Please design the rest for a drone's battery: one on top of each end of the pack, 600 a year. The pack weighs 350 g, is at least 35 mm wide, and is pulled up against the underside of a flat laminate plate by a strap. It mustn't slip or be dented.

Take the pad's centre as datum, x along the pack. Flush screw heads, 6.8 mm across, lie in the plate at (±8, ±4.6), and two more at y = ±18, 3 mm to one side of the centre. They have to stay reachable with the pad in place. Elsewhere under the plate a bracket hangs 3 mm down, and the pack must clear it.

Grip and cushioning call for rubber, and a flat shape can be cut from self-adhesive sheet without a die. The sheet is 4 mm thick, so the pack clears the 3 mm bracket by 1 mm.

The screw heads set the outline. The pad is 14 by 28 mm, with its middle drawn in to a waist 8 mm wide over 17 mm. That leaves at least 0.5 mm round the four inner heads, and its ends stop 0.6 mm short of the outer two. Every screw can be undone without peeling the pad off. The outline is symmetric both ways, so it can't be stuck on the wrong way round, and the same pad fits both ends of the pack.

The model, in FreeCAD:

```python
"""Battery pad."""

import FreeCAD as App
import Part
from FreeCAD import Vector

BATTERY_PAD, PAD_T = [(4, 8.5, 1.5), (7, 8.5, 1), (7, 14, 2)], 4  # one quarter; a pad on top of each end of the pack, cut back round the bolt heads


def rounded(corners):
    """A face through square corners (x, y, radius)."""
    points = [Vector(x, y, 0) for x, y, _ in corners]
    arcs = []
    for i, (x, y, radius) in enumerate(corners):
        p = points[i]
        a = (points[i - 1] - p).normalize()
        b = (points[(i + 1) % len(points)] - p).normalize()
        centre = p + (a + b) * radius
        middle = centre - (a + b).normalize() * radius
        arcs.append(Part.Arc(p + a * radius, middle, p + b * radius).toShape())
    edges = []
    for i, arc in enumerate(arcs):
        start = arcs[i - 1].Vertexes[-1].Point
        edges += [Part.LineSegment(start, arc.Vertexes[0].Point).toShape(), arc]
    return Part.Face(Part.Wire(edges))


def whole(quarter):
    """The corners of an outline that is symmetric both ways, from those of one quarter."""
    half = quarter + [(-x, y, r) for x, y, r in quarter[::-1]]
    return half + [(x, -y, r) for x, y, r in half[::-1]]


pad = rounded(whole(BATTERY_PAD)).extrude(Vector(0, 0, PAD_T))

result = pad
Part.show(result)
```
